480 a year of these: the piece under a pair of M20 bolt heads that holds down one foot of a cast-iron bearing box.

The bolts are 50 mm apart, each tightened to 40 kN through a 45 mm disc washer. The foot is 100 wide across the pair. Its free edge is 34 mm from the bolt line on one side, and a raised step of the casting is 41 mm away on the other; the foot can be set 2 mm either way. In the foot, each bolt has a slot 30.5 × 26.5 mm.

Between your piece and the foot lies 3 mm of laminate. The iron may be live at 36 V while the bolts are joined to the frame, so your piece may not touch it. Keep the laminate under 20 MPa, since it creeps. It's under the cart, in dust.

The washers alone would press the laminate over the slots' edges. One plate across both bolts spreads their 80 kN over the foot's full width.

It measures 68 × 100 mm. The 68 is twice the 34 mm to the foot's free edge, so the plate is symmetric and can't be fitted the wrong way round. It leaves 7 mm to the casting's step: 5 at full setting, and 4 with the play of its holes.

Less the two slots, 5,480 mm² bears on the laminate: 80,000 / 5,480 = 14.6 MPa.

At 12 mm thick it bridges the 30.5 mm slots under the 45 mm washers. The holes are 22 mm for M20.

S235 is enough. The plates are laser-cut, then tumbled, because a burr would bite into the laminate; the corners have a 2 mm radius. Paint protects them under the cart.

The part in build123d (millimetres):

```python
"""Clamp plate. Bridges both slots of a foot, and spreads the 80 kN of its two bolts over 5480 mm2 of laminate on iron: 14.6 MPa."""

from build123d import *

box_w = 100
wing_l = 200
box_bolt_at, box_bolt_side = 166, 25
clamp_l, clamp_t = 2 * (wing_l - box_bolt_at), 12           # the steel plate under each pair of bolts
clearance = {4: 4.5, 5: 5.5, 6: 6.6, 8: 9, 10: 11, 12: 13.5, 16: 17.5, 20: 22}


def drilled_plate(shape, t, *holes):
    """A sketch extruded by t, with through holes: (diameter, places) for each size."""
    with BuildPart() as part:
        extrude(shape, t)
        for d, places in holes:
            with Locations(*places):
                Hole(d / 2)
    return part.part


def oblong(x, y, radius=0):
    with BuildSketch() as sketch:
        RectangleRounded(x, y, radius) if radius else Rectangle(x, y)
    return sketch.sketch


clamp_bolts = [(0, s * box_bolt_side) for s in (-1, 1)]

result = drilled_plate(oblong(clamp_l, box_w, 2), clamp_t, (clearance[20], clamp_bolts))
```
